Design the release handle that swings on the nose of a pluggable transceiver. Sizes in mm: x from the cage stop (front is negative), z from the module's underside.

It turns on two pins, Ø1.4, at x −7.7, z 0.25; their ends are 14.0 apart and the cheeks between them 12.6. Shut, it lies round the nose, whose top is at z 9.35. A conical seat there, 0.37 deep and Ø2.0 at its mouth, is centred at x −5.75.

Between the pins is a latch fork 3.4 wide. Shut, the handle blocks its upper jaw, underside z 0.91, x −8.45 to −7.8. Swung 90 degrees forward, it pushes the lower jaw, top at z −0.75, down by 0.45, but must not move it in the first 45 degrees. The nose's underside at z 1.55 is the end stop.

Keep within 14.2 wide, z −1.9 to 10.65. Finger force: 10 N at most. 100,000 a year.

One strip can be handle, hinge, cam and detent, so I fold the bail from 0.46 stainless 304, cold-rolled, in a progressive die, and tumble it for the fingers.

The loop is 13.8 wide outside. Its ends meet under the nose with a 0.3 gap, which lets the legs spread over the pins. The eyes are Ø1.5, with a relief through the bend below each.

The middle of the lower bar is cranked up to z 0.40 to 0.86, just under the upper jaw. Its lower front corner is 1.46 from the pivot: it reaches the lower jaw at about 50 degrees and has pushed it down 0.45 by 90. Heels beside the crank then meet the nose.

A tab 3 wide takes the finger. The dimple, 0.47 deep, must spring the top bar by 0.1 to 0.2 to leave its seat, for an estimated 9 N. That bite is small, so the distance from eyes to dimple needs a tight tolerance, and the force needs testing.

The part in CadQuery (millimetres):

```python
"""Bail."""

import math

import cadquery as cq

SEAM = 0.15
NOSE_W = 13.8
NOSE_L = 9.25
FOOT_X = -5.5
FRONT_KNEE, FRONT_R, REAR_KNEE, REAR_R = 4.8, 5.6, 3.2, 16
CHANNEL_Z = 1.55
BAIL_T, BAIL_TOP, BAIL_LOW = 0.46, 9.96, -1.1
PIVOT_X = -7.7
PIVOT_Z = 0.25
EYE_D = 1.5
RELIEF_W = 0.8
RELIEF_L = 1.05
BAIL_FRONT, BAIL_REAR, BAR_FRONT, BAR_REAR = -9.15, FOOT_X - SEAM, -7, -4.5
HEEL_X, HEEL_Y = PIVOT_X + CHANNEL_Z - PIVOT_Z, 3.3  # meets the nose when the bail is open
CAM_X, CAM_Z, CRANK_Y, CAM_GAP = PIVOT_X - 0.15, PIVOT_Z + 0.15, (2.1, 2.85), 0.3  # the lower bar's cranked middle
TAB_W, TAB_R, DIMPLE_D, DIMPLE_H = 3, 0.5, 0.5, 0.47
DIMPLE_X = (BAR_FRONT + BAR_REAR) / 2
BAIL_HALF = [((NOSE_W - BAIL_T) / 2, BAIL_TOP - BAIL_T / 2), ((NOSE_W - BAIL_T) / 2, BAIL_LOW + BAIL_T / 2),
             (CRANK_Y[1], BAIL_LOW + BAIL_T / 2), (CRANK_Y[0], CAM_Z + BAIL_T / 2), (CAM_GAP / 2, CAM_Z + BAIL_T / 2)]
TAB_LINE = [(BAR_FRONT, BAIL_TOP - BAIL_T / 2), (BAR_FRONT - 0.45, BAIL_TOP - BAIL_T / 2), (BAR_FRONT - 1.05, BAIL_TOP - 1.2)]


def bent(plane, line, thick, radius):
    """The section of a strip that is bent along a middle line."""
    section = cq.Workplane(plane)
    # up the left side of the line, then back along the other
    for path in (line, line[::-1]):
        points = [cq.Vector(*p) for p in path]
        normals = [cq.Vector(a.y - b.y, b.x - a.x).normalized() for a, b in zip(points, points[1:])]
        start = points[0] + normals[0] * (thick / 2)
        end = points[-1] + normals[-1] * (thick / 2)
        if path is line:
            section = section.moveTo(start.x, start.y)
        else:
            section = section.lineTo(start.x, start.y)
        for corner, n1, n2 in zip(points[1:], normals, normals[1:]):
            turn = math.copysign(radius + thick / 2, n1.cross(n2).z)
            centre = corner + (n1 + n2) * (turn / (1 + n1.dot(n2)))
            a, b, c = [centre + n.normalized() * (thick / 2 - turn) for n in (n1, n1 + n2, n2)]
            section = section.lineTo(a.x, a.y).threePointArc((b.x, b.y), (c.x, c.y))
        section = section.lineTo(end.x, end.y)
    return section.close()


def bail_leg():
    """A leg of the bail seen from the side."""
    top, low = BAIL_TOP - BAIL_T, BAIL_LOW + BAIL_T
    return (
        cq.Workplane("XZ")
        .moveTo(BAIL_FRONT, FRONT_KNEE)
        .lineTo(BAIL_FRONT, BAIL_LOW)
        .lineTo(HEEL_X, BAIL_LOW)
        .lineTo(HEEL_X, low)
        .radiusArc((BAIL_REAR, CHANNEL_Z), -3.4)
        .lineTo(BAIL_REAR, REAR_KNEE)
        .radiusArc((BAR_REAR, top), REAR_R)
        .lineTo(BAR_REAR, BAIL_TOP)
        .lineTo(BAR_FRONT, BAIL_TOP)
        .lineTo(BAR_FRONT, top)
        .radiusArc((BAIL_FRONT, FRONT_KNEE), -FRONT_R)
        .close()
    )


bail = bent("YZ", [(-y, z) for y, z in BAIL_HALF[::-1]] + BAIL_HALF, BAIL_T, BAIL_T).extrude(-NOSE_L)
bail = bail.intersect(bail_leg().extrude(NOSE_W, both=True))

# eyes, with a relief through the bend under each
eye = (
    cq.Workplane("XZ")
    .moveTo(PIVOT_X, PIVOT_Z)
    .circle(EYE_D / 2)
    .extrude(RELIEF_L)
    .union(
        cq.Workplane("XZ")
        .moveTo(PIVOT_X, (BAIL_LOW + PIVOT_Z) / 2)
        .rect(RELIEF_W, PIVOT_Z - BAIL_LOW)
        .extrude(RELIEF_L)
    )
)
for y in (NOSE_W / 2, RELIEF_L - NOSE_W / 2):
    bail = bail.cut(eye.translate((0, y, 0)))

# the cranked middle of the lower bar is the cam
bail = bail.cut(
    cq.Workplane("XY", origin=((CAM_X + FOOT_X) / 2, 0, BAIL_LOW))
    .rect(FOOT_X - CAM_X, 2 * HEEL_Y)
    .extrude(CHANNEL_Z - BAIL_LOW)
)

# finger tab and detent dimple
tab = (
    bent("XZ", TAB_LINE, BAIL_T, BAIL_T)
    .extrude(TAB_W / 2, both=True)
    .faces("<Z")
    .edges("not |Y")
    .fillet(TAB_R)
)
dimple = cq.Workplane(obj=cq.Solid.makeCone(DIMPLE_D / 2, DIMPLE_D / 2 + DIMPLE_H, DIMPLE_H))
bail = (
    bail.union(tab)
    .union(dimple.translate((DIMPLE_X, 0, BAIL_TOP - BAIL_T - DIMPLE_H)))
    .cut(dimple.translate((DIMPLE_X, 0, BAIL_TOP - DIMPLE_H)))
)

result = bail
```
